This half closes the left gearbox of a small toy robot on the side toward the robot's middle. Datum: wheel axle at the parting plane; u inboard, y rearward, z up.

It keeps these in place:
- a 3 mm axle that ends at u = 3.5 and turns at 33 rpm;
- two 2 mm pins at (y, z) = (-9.83, 6.88) and (-11.48, -3.49), which end at u = 5.5 and 1.9;
- the gear on the first pin, inner face at u = 1.8. The gears on the second pin and the axle end 0.2 mm short of the parting;
- a motor along y, axis at u = 0, z = 15.38, front at y = -1.2; 25 long, 20 across, 15 over flats, front boss 6. Its end cap, 10 across, stands 2 mm out at the rear, between two tags 7 mm above and below the axis. Its shaft runs forward to y = -19 and carries a worm 6 across and a disc 13 across;
- an encoder board 14.6 x 12.4 x 1.6, middle at y = -15.5, top at z = 25.3. Its three 0.9 mm wires leave upward at y = -12.3, u = -3.6, 0 and 3.6.

Three 2.2 x 8 screws enter from this side at (-22, -12.4), (10.3, -12.3) and (3, 29.5). A rib of the base supports it at z = -13.5. Stay within u = 11. Annual need: 60,000.

Everything on this side is shallow; the motor's flat reaches furthest, to u = 7.5. So the part is a plain tub, 7.6 mm deep inside with a 1.4 mm wall, 9 mm in all. It is moulded in ABS and opens at the parting face.

Three bosses rise from its floor. Those for the second pin and the axle end at the parting; the first stops 2 mm short, where its gear needs room. Each leaves its gear 0.2 mm of end play. The pins' holes are blind and end where the pins do. The axle's bore runs right through and measures about 3.2 mm where the axle turns.

The screw ears are 3 mm thick, which leaves 5 mm of each screw to cut its thread in the other half. A 1.2 mm web stands against the motor's front. The notch for its end cap has sides that lean 5 degrees, so the mould's halves can shut on each other there.

The part in CadQuery (millimetres):

```python
"""Left inner case, placed as in the robot: x = 20.5 - u, y is the brief's, and z counts from the ground, 22 mm under the axle."""

import math
import cadquery as cq

SMALL_CLEAR = 2.4
WHEEL_D = 44
AXLE_Z = WHEEL_D / 2
AXLE_D = 3
RUNNING = 0.2
MODULE = 0.5
WORM_WHEEL_TEETH = 24
PINION_TEETH = 12
MIDDLE_TEETH = 30
OUTPUT_TEETH = 36
WORM_PITCH_D = 5
MOTOR_X = 20.5
MOTOR_Y = -1.2
TRAIN_ANGLE = 145
FIRST_CENTRES, SECOND_CENTRES = MODULE * (PINION_TEETH + MIDDLE_TEETH) / 2, MODULE * (PINION_TEETH + OUTPUT_TEETH) / 2
MIDDLE_ANGLE = TRAIN_ANGLE + 2 * math.degrees(math.asin(FIRST_CENTRES / 2 / SECOND_CENTRES))
FIRST_AT, MIDDLE_AT = ((SECOND_CENTRES * math.cos(math.radians(a)), AXLE_Z + SECOND_CENTRES * math.sin(math.radians(a))) for a in (TRAIN_ANGLE, MIDDLE_ANGLE))
MOTOR_Z = FIRST_AT[1] + (MODULE * WORM_WHEEL_TEETH + WORM_PITCH_D) / 2
PIN_D, FIRST_PIN_U, MIDDLE_PIN_U = 2, -5.5, -1.9
FIRST_SPAN = (-1.8, 1.8, 6.6)
END_PLAY = 0.2
CASE_WALL, CASE_SHALLOW, CASE_BOTTOM, CASE_TOP = 1.4, 7.6, 9.9, MOTOR_Z + 10.2
CASE_DRAFT, CASE_CORNER, WEB_CORNER = 0.65, 0.6, 0.5  # radii inside; the outside has one wall more
MOTOR_NOTCH, WIRE_NOTCH, NOTCH_LEAN = (16, 5.1), (4, 5), 5  # width at the floor, and depth; the sides lean, since the mould's halves shut on each other there
CASE_LOW = [(-22, 15), (-16.5, CASE_BOTTOM), (5, CASE_BOTTOM), (10.3, 15), (10.3, MOTOR_Z - 10.2)]
CASE_ROOM = [*CASE_LOW, (24.1, MOTOR_Z - 10.2), (24.1, CASE_TOP), (-22, CASE_TOP)]
CASE_SCREWS, CASE_EAR = [(-22, 9.6), (10.3, 9.7), (3, CASE_TOP + 3.9)], 3
SENSOR_BOARD, SENSOR_BOARD_Y = (14.6, 12.4, 1.6), -15.5
SENSOR_WIRES = ((0, 3.2), 0)

LEFT = (1, 0, 0)
RIGHT = (-1, 0, 0)
BACKWARD = (0, 1, 0)


def x(u):
    return MOTOR_X - u


def grown(points, by):
    """A polygon, drawn anticlockwise, with every side moved outward."""
    out = []
    for a, p, b in zip(points[-1:] + points[:-1], points, points[1:] + points[:1]):
        n, m = (cq.Vector(v[1] - u[1], u[0] - v[0], 0).normalized() for u, v in ((a, p), (p, b)))
        out.append((cq.Vector(p[0], p[1], 0) + (n + m) * (by / (1 + n.dot(m)))).toTuple()[:2])
    return out


def outline(points, u):
    """A closed polygon of (y, z) points at this depth in the case."""
    return cq.Wire.makePolygon([cq.Vector(x(u), y, z) for y, z in points], close=True)


def post(tip, way, d, length, draft=0.7):
    """A round boss or hole that is d across at its tip and widens by its draft over its length."""
    tip, way = cq.Vector(*tip), cq.Vector(*way)
    if not draft:
        return cq.Solid.makeCylinder(d / 2, length, tip, way)
    return cq.Solid.makeCone(d / 2, d / 2 + length * math.tan(math.radians(draft)), length, tip, way)


def inward(at, u, d, length, draft=1):
    return post((x(u), *at), RIGHT, d, length, draft)


def web(y, z, tip=0, root=CASE_SHALLOW + 0.5):
    corners = [(y[0], z[0]), (y[1], z[0]), (y[1], z[1]), (y[0], z[1])]
    return cq.Solid.makeLoft([outline(corners, tip), outline(grown(corners, abs(root - tip) / 100), root)], True)


def bore(d, z0, z1, draft=0.0):
    """A through bore along the axle with a lead-in at each end; it is d across at z1."""
    wide = d / 2 + (z1 - z0) * math.tan(math.radians(draft))
    profile = [(0, z0), (wide + 0.3, z0), (wide, z0 + 0.3), (d / 2, z1 - 0.3), (d / 2 + 0.3, z1), (0, z1)]
    return (
        cq.Workplane("XY", origin=(MOTOR_X, 0, AXLE_Z))
        .polyline([(-z, r) for r, z in profile])
        .close()
        .revolve(360, (0, 0), (1, 0))
    )


def case_tub(plan, deep, wall=0.0):
    """A room of the case, or the skin that lies this wall outside it: drafted, with all corners rounded."""
    depth = deep + wall
    rim = grown(plan, wall)
    floor = grown(plan, wall - depth * math.tan(math.radians(CASE_DRAFT)))
    wires = [outline(rim, 0), outline(floor, depth)]
    for i in range(len(plan)):
        a, b = rim[i - 1], rim[i]
        c, d = floor[i], floor[i - 1]
        corners = [(x(0), *a), (x(0), *b), (x(depth), *c), (x(depth), *d)]
        wires.append(cq.Wire.makePolygon([cq.Vector(*p) for p in corners], close=True))
    tub = cq.Solid.makeSolid(cq.Shell.makeShell([cq.Face.makeFromWires(wire) for wire in wires]))
    return cq.Workplane(obj=tub).edges("not >X").fillet(CASE_CORNER + wall)


def case_notches(reach=3):
    """The notch for the motor's end cap in the rear wall, and that for the encoder's wires in the roof."""
    def section(middle, width, depth):
        half, flare = width / 2, (depth + 1) * math.tan(math.radians(NOTCH_LEAN))
        mouth, floor = x(-1), x(depth)
        return [(mouth, middle - half - flare), (floor, middle - half), (floor, middle + half), (mouth, middle + half + flare)]

    rear = max(y for y, _ in CASE_ROOM)
    motor = (
        cq.Workplane("XZ", origin=(0, rear - 1, 0))
        .polyline(section(MOTOR_Z, *MOTOR_NOTCH))
        .close()
        .extrude(-(reach + 1))
    )
    wires = (
        cq.Workplane("XY", origin=(0, 0, CASE_TOP - 0.3))
        .polyline(section(SENSOR_BOARD_Y + SENSOR_WIRES[0][1], *WIRE_NOTCH))
        .close()
        .extrude(reach + 0.3)
    )
    return motor, wires


def joint(body, feature):
    """Joins a feature to the body and selects the edges at which they meet."""
    def shared(edge):
        middle = cq.Vertex.makeVertex(*edge.positionAt(0.5).toTuple())
        return all(shape.distance(middle) < 1e-3 for shape in (feature, body.val()))

    return body.union(feature).edges().filter(shared)


def lengthwise(edge):
    return edge.BoundingBox().xlen > 2


def make_left_inner_case():
    """The left gear case's inner half."""
    axle, board_z = (0, AXLE_Z), CASE_TOP - SENSOR_BOARD[2] - 0.25
    part = case_tub(CASE_ROOM, CASE_SHALLOW, CASE_WALL).cut(case_tub(CASE_ROOM, CASE_SHALLOW))

    ears = cq.Compound.makeCompound([post((x(CASE_EAR), *at), LEFT, 5.4, CASE_EAR, 1) for at in CASE_SCREWS])
    part = joint(part, ears).filter(lengthwise).fillet(CASE_CORNER)

    # the motor's front web, and the ledges of the encoder board
    front = web((MOTOR_Y - 1.35, MOTOR_Y - 0.15), (MOTOR_Z - 4.6, CASE_TOP + 0.5))
    part = joint(part, front).filter(lambda edge: edge.Center().x < MOTOR_X - 1).fillet(WEB_CORNER)
    ends = SENSOR_BOARD_Y - SENSOR_BOARD[1] / 2, SENSOR_BOARD_Y + SENSOR_BOARD[1] / 2
    part = (
        part.union(web((ends[0] - 1, ends[0] + 0.9), (board_z - 1.2, board_z)))
        .union(web((ends[1] - 1, ends[1] + 1.35), (board_z - 1.2, board_z)))
        .union(web((ends[1] + 0.2, ends[1] + 1.35), (board_z - 0.5, CASE_TOP + 0.5)))
        .cut(cq.Workplane(obj=post((MOTOR_X, MOTOR_Y - 3, MOTOR_Z), BACKWARD, 6.1, 4, 0)))
    )
    for notch in case_notches():
        part = part.cut(notch)

    bosses = cq.Compound.makeCompound([
        inward(FIRST_AT, END_PLAY - FIRST_SPAN[0], 4.2, 6),
        inward(MIDDLE_AT, 0, 4.4, CASE_SHALLOW + 0.5),
        inward(axle, 0, 6, CASE_SHALLOW + 0.5),
    ])
    part = joint(part, bosses).fillet(CASE_CORNER)

    holes = [inward(at, -1, SMALL_CLEAR, CASE_EAR + 2, 0) for at in CASE_SCREWS]
    holes += [inward(FIRST_AT, 0, PIN_D, -FIRST_PIN_U, 0), inward(MIDDLE_AT, 0, PIN_D, -MIDDLE_PIN_U, 0)]
    for hole in holes:
        part = part.cut(cq.Workplane(obj=hole))
    return part.cut(bore(AXLE_D + RUNNING / 4, 0, CASE_SHALLOW + CASE_WALL, 0.55))


result = make_left_inner_case()
```
